A hinge cover on a kitchen machine is open at its outer end. Technicians reach through it to set a stop screw, perhaps once a year; otherwise the end has to be closed against splashes and look finished.

With y and z measured from the hinge axis, the cover's end face is a flat-bottomed arch. Its sides are at y ±35.6, its top is a half circle of radius 35.6 about the axis, and its bottom edge is at z −107.8. The cover is black plastic. It offers two pilot holes for 2.9 mm tapping screws, at y 0, z 30 and y 0, z −75, each 9.8 mm deep. Everything inside ends at least 0.5 mm short of the end face.

The closure carries no load beyond a wiping hand. Cleaning is with mild detergent. We need 3,000 a year.

Nothing inside reaches the end face, so the closure can be a flat plate without a dish or rim. That makes it a laser job with no mould: 1.5 mm black acrylic, whose cut edge needs no further work and whose gloss suits the plastic cover. Mild detergent does not harm it.

The outline repeats the cover's end face, 71.2 mm wide and 143.4 mm high, so the edges lie flush and leave no ledge for grease.

The two holes are 3.4 mm for 2.9 mm screws. The half millimetre takes up error in the moulded pilots and keeps the threads from pressing on the acrylic, which cracks easily at a tight hole. With 1.5 mm of plate, a 9.5 mm screw goes 8 mm into the 9.8 mm pilot and does not bottom.

CAD program (FreeCAD, mm):

```python
"""Cover cap. Closes the right cover; with it off, a spanner reaches the stop screw.
Drawn flat: x and y here are y and z from the hinge axis, and z runs outward from the cover's end face."""

import math
import FreeCAD as App
import Part
from FreeCAD import Vector

DECK = 170
HINGE_Z = 279
COVER_R = 36
COVER_RIGHT = 62.5
COVER_DRAFT = 0.6
COVER_STEP = 0.6
CAP_T = 1.5
CAP_SCREWS = [(0, 30), (0, -75)]
ARM_HALF = 33
CLEAR = {3: 3.4, 4: 4.5, 5: 5.5, 6: 6.6, 8: 9}

COVER_FLOOR = DECK + 0.2 - HINGE_Z

rim, end, r = -ARM_HALF, COVER_RIGHT, COVER_R + COVER_STEP
lean = (end - rim) * math.tan(math.radians(COVER_DRAFT))
r, floor = r - lean, COVER_FLOOR + lean

outline = Part.Wire([
    Part.LineSegment(Vector(-r, 0, 0), Vector(-r, floor, 0)).toShape(),
    Part.LineSegment(Vector(-r, floor, 0), Vector(r, floor, 0)).toShape(),
    Part.LineSegment(Vector(r, floor, 0), Vector(r, 0, 0)).toShape(),
    Part.Arc(Vector(r, 0, 0), Vector(0, r, 0), Vector(-r, 0, 0)).toShape(),
])
cap = Part.Face(outline).extrude(Vector(0, 0, CAP_T))
for x, y in CAP_SCREWS:
    cap = cap.cut(Part.makeCylinder(CLEAR[3] / 2, CAP_T, Vector(x, y, 0)))

result = cap
Part.show(result)
```
